If both exhaust valves of a glove box stick, a water trap outside its acrylic left wall must pass 52 l/min of nitrogen before the chamber reaches 1 kPa, yet stay shut at the valves' normal 300 Pa. Heights are above the bench, distances rearward from the front end of a wall slot, 30 mm long and 161 to 171 mm up, that brings gas and condensate. A window 55 to 131 mm back, in a panel 74 mm out from the wall, gives sight of the water and reach to an M20 x 1.5 cap with a 12 mm vent through it, a G1/8 drain coupling and a G1/8 overflow fitting of 4 mm bore, the last two with 6 mm threads; a lifting block ends 32 mm ahead of the datum, the rear wall stands 168 mm behind it, and a fan mount hangs 191 mm up. Make 150 a year.

Water in a U-tube gives relief with no moving part. I rout it from a clear acrylic block, 140 x 159 x 40 mm, so the level shows. The pocket is open at the back, where the chamber wall closes it.

- **Relief:** a partition hangs down to 52 mm, and the overflow sits at 132 mm, so its 4 mm bore spills at 130 mm. Gas passes at 78 mm of water: 78 x 9.81 = 765 Pa. It leaves by the cap's 12 mm vent, where 52 l/min flows at 7.7 m/s and adds some 50 Pa.
- **Fill marks:** these are at 87 and 93 mm. From 90 mm, pushing the 62 mm wide inner limb down 38 mm lifts the 54 mm outer one by 44 mm, enough to reach the overflow.
- **Drain:** the floor falls to the drain hole, so little water stays behind.
- **Threads:** the face is 6 mm thick to suit the fittings, the top 11 mm for the cap.
- **Corners:** 6 mm radii inside let a 10 mm cutter clear the deep pocket.

The model, in build123d:

```python
"""Tank. x runs rearward, and the front end of the wall slot is at x = 412; y is the height above the bench; z runs from the outer face, at 0, to the chamber wall, at 40."""

from build123d import *

THIN = 6
HALF = 315
G18 = 9.73  # G1/8 pipe thread, ISO 228
TANK_Y, TANK_Z, TANK_T, TANK_WALL, WEIR_Y, WEIR_Z, WATER = (400, 540), (30, 189), 40, 8, (470, 478), 52, (87, 93)
CAP_Y = 505
CAP_X = -337
CAP_THREAD = 20
CAP_L = 11
FILLER, OVERFLOW, SUMP, SUMP_FALL = (CAP_Y, TANK_Z[1], CAP_X + HALF + TANK_T), (CAP_Y, 132), (CAP_Y, 42), 6
CUT = Mode.SUBTRACT


def grown(span, by):
    return span[0] - by, span[1] + by


def mid(span):
    return sum(span) / 2


def rect(u, v, r=0, mode=Mode.ADD):
    with Locations((mid(u), mid(v))):
        RectangleRounded(u[1] - u[0], v[1] - v[0], r, mode=mode) if r else Rectangle(u[1] - u[0], v[1] - v[0], mode=mode)


def slab(u, v, w, r=0, mode=Mode.ADD):
    with BuildSketch(Plane.XY.offset(w[0]), mode=Mode.PRIVATE) as s:
        rect(u, v, r)
    extrude(s.sketch, w[1] - w[0], mode=mode)


def bore(d, start, way, length, mode=CUT):
    with Locations(Plane(start, z_dir=way)):
        Cylinder(d / 2, length, align=(Align.CENTER, Align.CENTER, Align.MIN), mode=mode)


def holes(d, points=((0, 0),)):
    with Locations(*points):
        Hole(d / 2)


with BuildPart() as p:
    slab(TANK_Y, TANK_Z, (0, TANK_T))
    with BuildSketch(Plane.XY.offset(THIN)) as s:
        (front, rear), floor, roof = grown(TANK_Y, -TANK_WALL), TANK_Z[0] + TANK_WALL, TANK_Z[1] - CAP_L
        Polygon((front, floor + SUMP_FALL), (SUMP[0], floor - 1), (rear, floor + 2), (rear, roof), (front, roof), align=None)
        rect(WEIR_Y, (WEIR_Z, TANK_Z[1]), mode=CUT)
        fillet(s.vertices().filter_by(lambda v: v.Y != WEIR_Z), 6)
    extrude(amount=TANK_T, mode=CUT)
    bore(CAP_THREAD, FILLER, (0, -1, 0), CAP_L)
    holes(G18, [OVERFLOW, SUMP])
    with BuildSketch():
        with Locations(*[(CAP_Y, z) for z in WATER]):
            SlotOverall(30, 2)
    extrude(amount=0.5, mode=CUT)

result = p.part
```
